A kettle's vessel wall is open below, and this piece closes it and passes the heat of a 1000 W element to the water. Heights count from the wall's lower edge. The bore there is 129.9 mm, straight for 1.7 mm, then curving inward on a radius of about 340 mm. A heat-spreading disc, 104 mm across, is brazed underneath, and its top face must lie 12.4 mm up to leave room for the coupler below. A temperature probe with an M6 shank passes through, 35 mm from the axis. The piece carries 10 N of water, must stay tight, and may run dry and hot. 100,000 a year are needed.

It has to be weldable to the wall and safe with drinking water, so I use 304 sheet, 0.6 mm thick, in one shallow draw. The flat is level to a radius of about 53 mm, enough for the 52 mm of the disc.

A plain pan with a straight skirt would not go in. About 11 mm up, the wall has already curved inward by 0.12 mm, and I allow only 0.05 mm of play for a good weld. So the floor steps down by 6.2 mm outside the disc, and the upright flange starts low, where the bore is still practically straight. The flange ends level with the wall's edge, so both stand on one jig face and are welded together.

Bends are 1.5 mm or more on the inside, over twice the sheet. The probe's hole, 6.2 mm, is pierced after drawing so that it stays round.

The model, in FreeCAD:

```python
"""Floor. Heights here count from the kettle's underside; the wall's lower edge, the brief's zero, lies at SEAM_Z = 7."""

import math

import FreeCAD as App
import Part
from FreeCAD import Vector

BODY_T = 0.6
FOOT_R = 65.25
SEAM_Z = 7
FLOOR_T, FLOOR_Z, FLOOR_R, FLOOR_STEP, FLOOR_PLAY = 0.6, 19.4, 55, 6.2, 0.05  # the floor's underside, and its step down to the flange
SENSOR = (35, 0)
SENSOR_HOLE = 6.2


def rounded(line, d):
    """The line's left side at distance d: its start, the three points of each corner's arc, and its end."""
    points = [Vector(x, 0, z) for x, z, _ in line]
    ways = [(b - a).normalize() for a, b in zip(points, points[1:])]
    lefts = [Vector(-w.z, 0, w.x) for w in ways]
    arcs = []
    for i in range(1, len(line) - 1):
        u, v, m, n = ways[i - 1], ways[i], lefts[i - 1], lefts[i]
        r = line[i][2]
        trim = r * math.tan(u.getAngle(v) / 2)
        start, end = points[i] - u * trim, points[i] + v * trim
        bend = math.copysign(r, m.dot(v))
        centre = start + m * bend
        middle = centre - (m + n).normalize() * (bend - d)
        arcs.append((start + m * d, middle, end + n * d))
    return points[0] + lefts[0] * d, arcs, points[-1] + lefts[-1] * d


def drawn(line, t):
    """A round shell of sheet."""
    sides = [rounded(line, t / 2), rounded(line[::-1], t / 2)]
    edges = []
    here = sides[-1][2]
    for first, arcs, last in sides:
        edges.append(Part.makeLine(here, first))
        here = first
        for start, middle, end in arcs:
            edges.append(Part.makeLine(here, start))
            edges.append(Part.Arc(start, middle, end).toShape())
            here = end
        edges.append(Part.makeLine(here, last))
        here = last
    profile = Part.Face(Part.Wire(edges))
    return profile.revolve(Vector(0, 0, 0), Vector(0, 0, 1), 360)


def floor_line():
    """Its flange fits the body's straight foot and ends level with it: both edges stand on the jig and are welded together."""
    top, flange = FLOOR_Z + FLOOR_T / 2, FOOT_R - (BODY_T + FLOOR_T) / 2 - FLOOR_PLAY
    return [(0, top, 0), (FLOOR_R, top, 3), (FLOOR_R + 4, top - FLOOR_STEP, 2.5), (flange, top - FLOOR_STEP, 1.8), (flange, SEAM_Z, 0)]


sensor_hole = Part.makeCylinder(SENSOR_HOLE / 2, 4 * FLOOR_T, Vector(*SENSOR, FLOOR_Z - 2 * FLOOR_T))

result = drawn(floor_line(), FLOOR_T).cut(sensor_hole)
Part.show(result)
```
